A crane lowers a turbine's spiral case by two lifting points. This is the one on the penstock's side.

- The lifting point is in the spiral's middle plane, 555 mm from the shaft's axis toward the penstock and 535 mm above it. The other is 620 mm to the opposite side and 580 mm above.
- The shackle's pin needs a 40 mm hole, and its bow needs about 50 mm between hole and case.
- The case is a 10 mm shell of straight cones. In the middle plane its outside has corners about 714, 700, 686 and 672 mm from the shaft's axis, at 59, 44, 29 and 14° above the horizontal.
- The case with covers and vane gear weighs an estimated 1.3 t. One lug must bear all of it, as slings pull unevenly: 13 kN.
- The thin shell must not be loaded at one spot.
- It stays on the machine, in a damp house.
- 30 a year.

The shell is the weak side of this joint, so the lug must spread its pull. I make it a flat plate in the spiral's middle plane, with its inner edge cut to follow the cones. It is welded to the shell over more than 300 mm. S235 welds well to a shell of mild steel.

The plate is 25 mm thick, with a 40 mm hole at the lifting point. The outer corner is rounded to 75 mm about the hole, which leaves at least 50 mm of steel round it. At 13 kN the pin presses with 13,000 / (40 × 25) = 13 MPa. Tearing out would have to shear 2 × 50 × 25 mm, at 5 MPa.

The hole's edge is about 50 mm outside the shell, so that the shackle can swing through. From there the plate narrows along the case toward its lower end.

Cutting gives the whole outline and the hole in one step. The lug is painted with the case.

CAD program (CadQuery, mm):

```python
"""Far lug, on the penstock's side.

From the shaft's axis, x points toward the penstock and y up; the spiral's middle plane is at z = 12.5.
"""

import math
import cadquery as cq

SEGMENT_ANGLE = 15
SPIRAL_R, SPIRAL_TAPER = 256, 6.25  # outside radius of the first section, and its loss at each seam
SEAM_R = 405  # where the shell lands on the stay rings
RING_FACE = 95
LUG_T, LUG_HOLE, LUG_R = 25, (620, 580), 75


def polar(r, angle):
    return r * math.cos(math.radians(angle)), r * math.sin(math.radians(angle))


def section_at(k):
    """Middle and outside radius at seam k."""
    r = SPIRAL_R - k * SPIRAL_TAPER
    return cq.Vector(*polar(SEAM_R + math.sqrt(r**2 - RING_FACE**2), -90 - k * SEGMENT_ANGLE)), r


def cone_normal(k):
    """Outward normal of the cone from seam k to the next, in the plane of the spiral."""
    (a, ra), (b, rb) = section_at(k), section_at(k + 1)
    way = b - a
    slant = math.degrees(math.asin((ra - rb) / way.Length))
    heading = math.degrees(math.atan2(way.y, way.x))
    return cq.Vector(*polar(1, heading + 90 - slant))


def seam_corner(k):
    """Where the outer lines of the two cones at seam k meet."""
    middle, r = section_at(k)
    a, b = cone_normal(k - 1), cone_normal(k)
    return (middle + (a + b) * (r / (1 + a.dot(b)))).toTuple()[:2]


hole = (LUG_HOLE[0] - 65, LUG_HOLE[1] - 45)

x, y = hole[0] + LUG_R, hole[1] + LUG_R

# The plate's edge is cut square, to where it first meets the shell
shell = (
    cq.Workplane("XY")
    .polyline([(0, 0)] + [seam_corner(k) for k in range(13, 19)])
    .close()
    .extrude(LUG_T)
)

result = (
    cq.Workplane("XY")
    .polyline([(x, y), (x - 400, y - 12), (x - 300, y - 300), (x + 18, y - 400)])
    .close()
    .extrude(LUG_T)
    .edges("|Z")
    .edges(">Y")
    .fillet(LUG_R)
    .cut(shell)
    .faces(">Z")
    .workplane(origin=(0, 0, 0))
    .pushPoints([hole])
    .hole(40)
)
```
